Design the fixed plate of a microscope's mechanical stage. Positions are forward and right of the light axis, heights above the plate's underside. A bracket carries it from below, as far forward as -33 mm, with four M3 screws at -46.5 and -37, 24.5 mm to each side. An aluminium upper plate, 117 mm long, slides on it from -2 to +22 mm. Its way has 76° flanks, is 83 mm wide at its roof 7 mm up, and has a 0.8 mm gib with 0.15 mm of room along the left flank. A 32 mm condenser rises into the middle and can shift 0.95 mm. From below come M2.5 rack screws at (-41, 36) and (-27, 36), M3 screws for a scale post at (28, 33) and (38, 33), and an M3 stop screw at (-5.5, -27) that must emerge on top. A resting hand puts 10 N on the upper plate, 81 mm forward. Quantity: 20,000 a year.

At this quantity a die-cast plate saves most of the cutting: light hole and pockets come cored, with 2 to 3° of draft. Only the two faces and the flanks are milled, with about 0.4 mm of stock at the least. Zinc runs against the aluminium way without rubbing like on like.

The plate is 7 mm thick, to fill the way, and 83 mm wide at the top less 0.98 mm on the left, where the gib lies. The light hole is 38 mm at the bottom, which leaves the condenser about 2 mm when it is fully shifted.

Two pockets in the underside save metal and leave a 3 mm roof. The resting hand bends the plate most beside the front pocket: 10 N x 59 mm on about 18 mm of full-depth rib gives 590 / 147 = 4 MPa, even without the roof. All nine screw holes are tapped right through from below, so the stop screw can stand out on top. The casting is painted black before it is milled, so that the sliding faces stay bare zinc.

The model, in build123d:

```python
"""Lower stage. From the light axis x runs forward, toward the user, and y to the user's right; the plate's underside lies at z = 135.5."""

from functools import cache
from math import radians, sin, tan
from build123d import *

def tand(angle):
    return tan(radians(angle))


STOCK = 0.4
GIB_T = 0.8
GIB_ROOM = 0.15
STAGE_BACK = -58
STAGE_FRONT = 59
LOWER_Z, LOWER_HALF = (135.5, 142.5), 41.5
STAGE_ANGLE = 76
Y_RACK_SCREWS = [(-41, 36), (-27, 36)]
Y_STOP = (-5.5, -27)
VERNIER_SCREWS, STAGE_SCREWS = [(28, 33), (38, 33)], [(x, y) for x in (-46.5, -37) for y in (-24.5, 24.5)]
ADD, CUT, KEEP = Mode.ADD, Mode.SUBTRACT, Mode.INTERSECT
UP = (0, 0, 1)
FORE = (1, 0, 0)
RIGHT = (0, 1, 0)
COARSE_PITCH = {1.6: 0.35, 2: 0.4, 2.5: 0.45, 3: 0.5, 4: 0.7, 5: 0.8}


def rect(u0, u1, v0, v1, r=0):
    return [(u0, v0, r), (u1, v0, r), (u1, v1, r), (u0, v1, r)]


def outline(corners):
    """A sketch through corners (u, v) or (u, v, radius)."""
    clockwise = sum((b[0] - a[0]) * (b[1] + a[1]) for a, b in zip(corners, [*corners[1:], corners[0]])) > 0
    with BuildSketch() as sketch:
        Polygon(*[c[:2] for c in corners[::-1 if clockwise else 1]], align=None)
        for u, v, *r in corners:
            if r and r[0]:
                fillet(sketch.vertices().sort_by_distance((u, v, 0))[0], r[0])
    return sketch.face()


def pad(shape, start, end, draft=0, on=Plane.XY, mode=ADD, inset=0):
    """Extrudes corners or a face from start to end above a plane; it narrows by draft on the way."""
    face = shape if isinstance(shape, Face) else outline(shape)
    face = on.offset(start).location * (Face(face.outer_wire().offset_2d(-inset)) if inset else face)
    way = on.z_dir * (1 if end > start else -1)
    extrude(face if face.normal_at().dot(way) > 0 else -face, abs(end - start), taper=draft, mode=mode)


def pocket(corners, start, end, draft=3, on=Plane.XY):
    """A cored pocket with a rounded floor."""
    with BuildPart() as core:
        pad(corners, start, end, draft, on)
        fillet(core.edges().group_by(Axis(on.origin, on.z_dir))[-1 if end > start else 0], 0.8)
    add(core.part, mode=CUT)


def section(profile, on):
    """Corners (diameter, z) or (diameter, z, radius), as a sketch beside the plane's normal."""
    return on.location * Plane.XZ.location * outline([(d / 2, *rest) for d, *rest in profile])


def boss(spots, d, start, end, draft=0, on=Plane.XY, mode=ADD):
    """Round bosses or cored holes of diameter d at start, which narrow by draft toward end."""
    pin = Solid.revolve(section([(0, start), (d, start), (d - 2 * abs(end - start) * tand(draft), end), (0, end)], Plane.XY), 360, Axis.Z)
    add([on.location * Pos(u, v) * pin for u, v in spots], mode=mode)


def hole(d, at, along, depth, **more):
    return {"at": [round(v, 3) for v in Vector(at)], "along": list(Vector(along)), "d": d, "depth": depth, **more}


def tapped(m, at, along, depth):
    return hole(round(m - COARSE_PITCH[m], 2), at, along, round(depth + 2 * COARSE_PITCH[m] + 0.3 * m, 1), tap=m, tap_depth=depth)


def drill(holes):
    """Cuts holes; depth runs to the drill's point."""
    tools = []
    for h in holes:
        d, depth = h.get("ream", h["d"]), h["depth"]
        mouth, sink = h.get("tap", d), h.get("countersink")
        top = [(sink, -1), (sink, 0), (mouth, (sink - mouth) / 2)] if sink else [(mouth, -1)]
        thread = [(mouth, h["tap_depth"]), (d, h["tap_depth"])] if "tap" in h else []
        profile = [(0, -1), *top, *thread, (d, depth - (0 if "flat" in h else 0.3 * d)), (0, depth)]
        tools.append(Solid.revolve(section(profile, Plane(h["at"], z_dir=h["along"])), 360, Axis(h["at"], h["along"])))
    add(tools, mode=CUT)


def dovetail(neck, depth, angle, play=0, wider=(0, 0)):
    """Corners (across, depth) of a dovetail that widens from its neck; wider moves each flank outward."""
    near, far = neck / 2 - play, neck / 2 + depth / tand(angle) - play
    return [(-near - wider[0], 0), (near + wider[1], 0), (far + wider[1], depth - play), (-far - wider[0], depth - play)]


def gib_way(angle):
    """The room across a dovetail that a gib takes."""
    return (GIB_T + GIB_ROOM) / sin(radians(angle))


LOWER_HOLES = [*[tapped(3, (x, y, LOWER_Z[0]), UP, 8.5) for x, y in (*STAGE_SCREWS, *VERNIER_SCREWS, Y_STOP)], *[tapped(2.5, (x, y, LOWER_Z[0]), UP, 8.5) for x, y in Y_RACK_SCREWS]]
LOWER_HIGH = LOWER_Z[1] - LOWER_Z[0]
LOWER_NECK = 2 * (LOWER_HALF - LOWER_HIGH / tand(STAGE_ANGLE))
ACROSS_LOWER, STAGE_GIB_WAY = Plane((0, 0, LOWER_Z[0]), RIGHT, FORE), gib_way(STAGE_ANGLE)


@cache
def lower_stage_casting():
    with BuildPart() as plate:
        pad(rect(STAGE_BACK + 1, STAGE_FRONT - 0.5, STAGE_GIB_WAY - LOWER_HALF - STOCK, LOWER_HALF + STOCK, 1), LOWER_Z[1] + STOCK, LOWER_Z[0] - STOCK, 2)
        boss([(0, 0)], 38, LOWER_Z[0] - STOCK, LOWER_Z[1] + STOCK, 2, mode=CUT)
        for spot in (rect(22, 54, -35, 27, 3), rect(-53, -22, -17, 17, 3)):
            pocket(spot, LOWER_Z[0] - STOCK, LOWER_Z[1] - 3)
    return plate.part


with BuildPart() as plate:
    add(lower_stage_casting())
    pad(dovetail(LOWER_NECK, LOWER_HIGH, STAGE_ANGLE, 0, (-STAGE_GIB_WAY, 0)), -70, 70, on=ACROSS_LOWER, mode=KEEP)
    drill(LOWER_HOLES)

result = plate.part
```
